Heat passes through this plate between two thermoelectric modules below and a removable tube block, 126 by 108 mm, that lies flat on top. From the centre of its top face, the block needs M4 threads at (±48, ±50) mm and two tight 4 mm pins at (0, ±28), which take 33 N of sideways shaking and run on into the heat sink underneath. The modules are 40 mm square, at (±28, 0), and stand in thermal paste. M3 screws at (±54, ±14) and (0, ±14) clamp the plate to the sink; with washers their heads are 7 mm wide and 4.6 high, and must not touch the block. A temperature probe (4 by 12 by 3 mm) and a cut-out (6.5 by 15 by 3.1) must read the plate itself, with leads leaving at the front, and a rubber seal grips its rim with a 1.8 mm bead. It works up to 105 °C; 1,500 a year.

Conduction and flatness come first, so I mill the plate from aluminium 6061-T6 bar, with both contact faces flat.

The thickness is 8.5 mm. The clamp screws' heads sit in 8 mm counterbores 5 mm deep, just under the surface, with 3.5 mm of metal left beneath them. The M4 threads get the full 8.5 mm.

Underneath, pockets 40.7 mm square and 0.5 mm deep stop the modules sliding on their paste. Their corners are relieved with a 6 mm cutter so that the modules' square corners fit.

Probe and cut-out lie in two channels, 7.5 by 28 mm and 5 deep, in front of the modules. The first stretch of lead is potted in with them, so it takes the plate's temperature and does not carry the sink's to the sensor.

The pins press into 3.98 mm holes. A groove 1.5 mm wide and 0.8 deep runs round the rim, 2 mm below the top, and pinches the seal's bead.

The part in OpenSCAD (millimetres):

```openscad
// Hot plate.

$fn = 96;
eps = 0.01;

plate = [126, 108];
plate_r = 4;
plate_t = 8.5;
block_screws = [for (y = [-50, 50], x = [-48, 48]) [x, y]];
dowels = [[0, -28], [0, 28]];
dowel_d = 4;
dowel_seat = dowel_d - 0.02;
groove_w = 1.5;
groove_depth = 0.8;
groove_drop = 2;
module_x = 28;
pocket = 40.7;
pocket_depth = 0.5;
pocket_r = 3;
relief_pitch = 36.7;
cut_out_at = [28, -32.5];
probe_at = [-28, -32.5];
channel = [7.5, 28];
channel_depth = 5;
channel_y = -36;
// on both sides of each module
end_screws = [for (x = [-54, 54], y = [-14, 14]) [x, y]];
middle_screws = [[0, -14], [0, 14]];
clamp_screws = concat(end_screws, middle_screws);
clamp_sink = 5;
modules = [[-module_x, 0], [module_x, 0]];
reliefs = [for (p = modules, a = [-1, 1], b = [-1, 1]) p + [a, b] * relief_pitch / 2];
channels = [for (p = [probe_at, cut_out_at]) [p[0], channel_y]];

// Cylinders between two heights.
module rod(d, z0, z1, at = [[0, 0]]) {
    for (p = at)
        translate([p[0], p[1], z0])
            cylinder(d = d, h = z1 - z0);
}

// Rounded rectangles between two heights.
module slab(size, r, z0, z1, at = [[0, 0]]) {
    for (p = at)
        translate([p[0], p[1], z0])
            linear_extrude(z1 - z0)
                offset(r = r)
                    square(size - 2 * [r, r], center = true);
}

// A groove around the edge of the plate.
module groove() {
    z0 = -groove_drop - groove_w / 2;
    z1 = -groove_drop + groove_w / 2;
    difference() {
        translate([0, 0, z0])
            linear_extrude(z1 - z0)
                square(plate + [2, 2], center = true);
        slab(plate - 2 * [groove_depth, groove_depth], plate_r - groove_depth, z0 - eps, z1 + eps);
    }
}

difference() {
    slab(plate, plate_r, -plate_t, 0);
    groove();

    rod(dowel_seat, -plate_t - eps, eps, dowels);
    slab(channel, pocket_r, -plate_t - eps, channel_depth - plate_t, channels);

    rod(4, -plate_t - eps, eps, block_screws);
    rod(3.4, -plate_t - eps, eps, clamp_screws);
    rod(8, -clamp_sink, eps, clamp_screws);

    // they locate the greased modules
    slab([pocket, pocket], pocket_r, -plate_t - eps, pocket_depth - plate_t, modules);
    rod(2 * pocket_r, -plate_t - eps, pocket_depth - plate_t, reliefs);
}
```
